- Carries two claws and the slider that shuts them, and tilts up 40° to lift a caught opponent.
- Datum: floor z 0, wheel axle y 0 (rearward plus), middle x 0; mm.
- Hull: M2 rod at y −3, z 22.5, between faces at x ±8.3; front wall y −28 to −26.6, notched to z 16.4 between those faces, to rest on; lift stop 5 wide, top z 14.1, y 2 to 5.
- Claws: undersides z 25; M2.5 pivot screws at x ±20.9, y −21.3.
- Slider: stem 10 wide, y −17 to −6, underside z 25.2, with a 3.9 gap for a guide; a 2 mm pin crosses the gap at y −13.5, z 27.1. It needs stops at 3.1 forward and 9.6 back.
- Two elastic bands, 1.7 N each at 11 mm span, from hull hooks at x ±13.5, z 12.
- Loads: 1.5 N, 80 ahead of the rod; 75 N rearward from the slider at servo stall, 110 N forward at its front stop.
- 120 a year, indoors.

Everything the claws do passes through this piece, so it is a deck on a keel. The deck is 5.6 mm thick, with wings out to x ±25 for the pivot screws. The keel, 5 mm wide, stiffens it and runs back to a tail, whose underside is angled to lie flat on the hull's stop at 40°. At the front a foot rests in the hull's notch.

The guide is a rail 3.6 mm wide and 5.2 mm high. A slot through it takes the slider's pin, which holds the slider down, and the slot's front end stops the claws when wide. A block on the tail stops the slider when shut, so with empty claws a stalled servo pulls against solid material and not on the claw pins.

Headed pegs on the front face hold the bands. PETG is printed keel down, with supports under the wings, so rail and pivot seats come out clean.

The part in build123d (millimetres):

```python
"""Carrier."""

from math import cos, radians, sin
from build123d import *

SIDES = (-1, 1)
WALL = 1.4
PLAY = 0.3
LEAD_IN = 0.4
M2_CLEAR = 2.3
M25_PILOT = 2.1
PIN_D = 2
CLAW_NOSE_Y = -28
PLOW_T = 2
CARRIER_AXIS, CARRIER_HALF, CARRIER_EYE_R = (-3, 22.5), 8, 3
CARRIER_FRONT, CARRIER_TOP, WING_T, WING_HALF, WING_BACK = -28, 25, 5.6, 25, (-17.5, -12.5)
KEEL_HALF, CARRIER_TAIL = 2.5, ((4, 17.4), (8.5, 21.2))  # the tail's underside
CHIN_Y, CHIN = -29.5, ((0, 16.4), (2.8, 16.8), (4, 17.8), (7, 18), (8.2, 20.5), (8.2, CARRIER_TOP))
RAIL_HALF, RAIL_Y, RAIL_STOP = 1.8, (-31, 0), 2.5
PEG_D, PEG_L, PEG_HEAD_D, PEG_HEAD_T = 2.6, 2.2, 4.4, 1.5
CARRIER_PEG = (18.2, 22)
CLAW_PIVOT, CLAW_PIN = (20.9, -21.3), (5.6, -24.5)
CLAW_STEP = 30.2
STEM_HALF = 5
STEM_Y = (-17, -6)
SLIDER_ROD = (-13.5, 27.1)  # it runs in a slot of the rail and holds the slider down
CLAW_WIDE = 12
CLAW_SHUT = 36
SLIDER_WIDE, SLIDER_SHUT = (
    (CLAW_PIVOT[0] - CLAW_PIN[0]) * sin(radians(turn)) + (CLAW_PIVOT[1] - CLAW_PIN[1]) * (1 - cos(radians(turn))) for turn in (-CLAW_WIDE, CLAW_SHUT))
CUT = Mode.SUBTRACT
SIDE_VIEW = Plane.YZ  # sketch in y and z, extrude along x
FRONT_VIEW = Plane.XZ  # sketch in x and z, extrude along -y
DOWN = (0, 0, -1)
RIGHT = (1, 0, 0)
FORWARD = (0, -1, 0)


def prism(plane, outline, start, end, mode=Mode.ADD, corner=0):
    """An outline on a plane, extruded from one offset to another."""
    with BuildSketch(plane.offset(start)) as profile:
        Polygon(*outline, align=None)
        if corner:
            fillet(profile.vertices(), corner)
    extrude(profile.sketch, end - start, dir=plane.z_dir, mode=mode)


def block(xs, ys, zs, mode=Mode.ADD):
    """A box between two values on each axis."""
    with Locations((sum(xs) / 2, sum(ys) / 2, sum(zs) / 2)):
        Box(*(abs(b - a) for a, b in (xs, ys, zs)), mode=mode)


def peg(at, way, d, length, mode=Mode.ADD):
    """A cylinder from a point along a direction."""
    with Locations(Plane(at, z_dir=way)):
        Cylinder(d / 2, length, align=(Align.CENTER, Align.CENTER, Align.MIN), mode=mode)


def hole(at, way, d, depth, lead_in=0):
    """A hole from a point along a direction, with a chamfer at its mouth."""
    peg(at, way, d, depth, CUT)
    if lead_in:
        with Locations(Plane(at, z_dir=way)):
            Cone(d / 2 + lead_in, d / 2, lead_in, align=(Align.CENTER, Align.CENTER, Align.MIN), mode=CUT)


def about(middle, size):
    return middle - size / 2, middle + size / 2


def both_sides(half):
    """A symmetric outline from its right half."""
    return [*half, *((-a, b) for a, b in reversed(half) if a)]


def add_band_peg(x, y, z):
    """A peg with a head, pointing forward, for an elastic band."""
    peg((x, y, z), FORWARD, PEG_D, PEG_L)
    peg((x, y - PEG_L, z), FORWARD, PEG_HEAD_D, PEG_HEAD_T)


wing, under, hub = CARRIER_TOP - WING_T, CHIN[0][1], CARRIER_AXIS[0] + CARRIER_EYE_R
knee, stop, end = CLAW_NOSE_Y + WALL + 2 * PLAY, STEM_Y[1] + SLIDER_SHUT, CARRIER_TAIL[-1][0]
with BuildPart() as carrier:
    # A deck with wings for the claws' pivots, on a keel; its foot rests on the chassis' nose
    plan = [(WING_HALF, CARRIER_FRONT), (WING_HALF, WING_BACK[0]), (CARRIER_HALF, WING_BACK[1]), (CARRIER_HALF, hub)]
    prism(Plane.XY, both_sides(plan), wing, CARRIER_TOP, corner=PLOW_T)
    block(about(0, 2 * CARRIER_HALF), (CARRIER_FRONT, knee), (under, wing))
    keel = [(knee, wing), (knee, under), (hub, under), *CARRIER_TAIL, (end, CARRIER_TOP), (hub, CARRIER_TOP), (hub, wing)]
    prism(SIDE_VIEW, keel, -KEEL_HALF, KEEL_HALF)
    prism(FRONT_VIEW, both_sides(CHIN), LEAD_IN - CARRIER_FRONT, -CHIN_Y)
    block(about(0, 2 * CARRIER_HALF), (CARRIER_FRONT - LEAD_IN, CARRIER_FRONT), (wing, CARRIER_TOP))
    # The slider's rail; the slot's front end stops the claws when wide, a block on the tail when shut
    block((-RAIL_HALF, RAIL_HALF), RAIL_Y, (CARRIER_TOP, CLAW_STEP))
    with BuildSketch(SIDE_VIEW):
        y, z = SLIDER_ROD
        ends = y + SLIDER_WIDE + (M2_CLEAR - PIN_D) / 2, y + SLIDER_SHUT + PLAY
        SlotCenterPoint((sum(ends) / 2, z), (ends[1], z), M2_CLEAR)
    extrude(amount=RAIL_HALF, both=True, mode=CUT)
    tail = [(hub, wing), (stop + RAIL_STOP, CARRIER_TOP - RAIL_STOP), (stop + RAIL_STOP, CARRIER_TOP + RAIL_STOP), (stop, CARRIER_TOP + RAIL_STOP), (stop, CARRIER_TOP), (hub, CARRIER_TOP)]
    prism(SIDE_VIEW, tail, -STEM_HALF, STEM_HALF)
    hole((-CARRIER_HALF, *CARRIER_AXIS), RIGHT, M2_CLEAR, 2 * CARRIER_HALF, LEAD_IN)
    for side in SIDES:
        hole((side * CLAW_PIVOT[0], CLAW_PIVOT[1], CARRIER_TOP), DOWN, M25_PILOT, WING_T)
        add_band_peg(side * CARRIER_PEG[0], CARRIER_FRONT, CARRIER_PEG[1])

result = carrier.part
```
